- Bears a planet gear in a track drive. Heights z are from the gear's outer face; the gear is 18 mm wide.
- The gear runs on a needle cage for a 30 mm race, at z = 1 to 17. Washers with a 30 mm bore lie at both faces of the gear.
- A cheek, z = 19.25 to 29.25, and a removable plate, z = −9.25 to −1.25, each have a 20 mm hole for the pin.
- Other parts turn 1.25 mm beyond both of them, so nothing may stand out.
- The pin must not creep out, and no screw or clip should be able to fall into the gears.
- Load: 7.3 kN across the middle, in oil.
- 300 a year.

The needles roll directly on the pin, so it must be as hard as a bearing ring: 16MnCr5, turned, case hardened and ground.

Its middle is 29.97 mm across, for needles and washers. Both ends step down to the 20 mm holes, and these steps hold the pin. The thick part is 20.4 mm long in a gap of 20.5, so once the plate is on, the pin can't leave and needs no clip.

One end, 20.04 mm, is pressed into the cheek and keeps the pin from turning. The other, 19.96 mm, slips into the plate, which can then be put on over all the pins at once. Both end 0.5 mm below the outer faces.

Each end takes about 3.7 kN. On the plate's 6.5 mm of bearing length that is 3,700 / (20 × 6.5) = 28 MPa, which is low. Chamfers of 1 mm lead the ends in.

CAD program (CadQuery, mm):

```python
"""Input pin. Each planet pin is borne at both ends, and its shoulders shut it in between cheek and holder."""

import cadquery as cq

PIN_PRESS = 0.04
GEAR_GAP = 0.5
PLANET_BS = (18, 46)
RACE_DS = (30, 35)
PIN_DS = (20, 25)
PIN_PLAY = 0.04
NEEDLE_PLAY = 0.03
THRUST_T = 1
END_PLAY = 0.25
CHEEK_TS = (10, 14)
HOLDER_TS = (8, 10)
SIDE_GAP = THRUST_T + END_PLAY


def pin_rounds(stage):
    """Diameter, start and end of a planet pin's slip fit in the holder, its race, and its press fit in the cheek; z = 0 is the planet's outer face."""
    start, end = -SIDE_GAP + 0.1, PLANET_BS[stage] + SIDE_GAP
    return [(PIN_DS[stage] - PIN_PLAY, GEAR_GAP - SIDE_GAP - HOLDER_TS[stage], start), (RACE_DS[stage] - NEEDLE_PLAY, start, end), (PIN_DS[stage] + PIN_PRESS, end, end + CHEEK_TS[stage] - GEAR_GAP)]


def cylinder(diameter, start, end):
    return cq.Workplane("XY", origin=(0, 0, start)).circle(diameter / 2).extrude(end - start)


slip, race, shank = [cylinder(*size) for size in pin_rounds(0)]

pin = (
    race.edges("%CIRCLE").chamfer(0.3)
    .union(slip.faces("<Z").edges().chamfer(1))
    .union(shank.faces(">Z").edges().chamfer(1))
)

result = pin
```
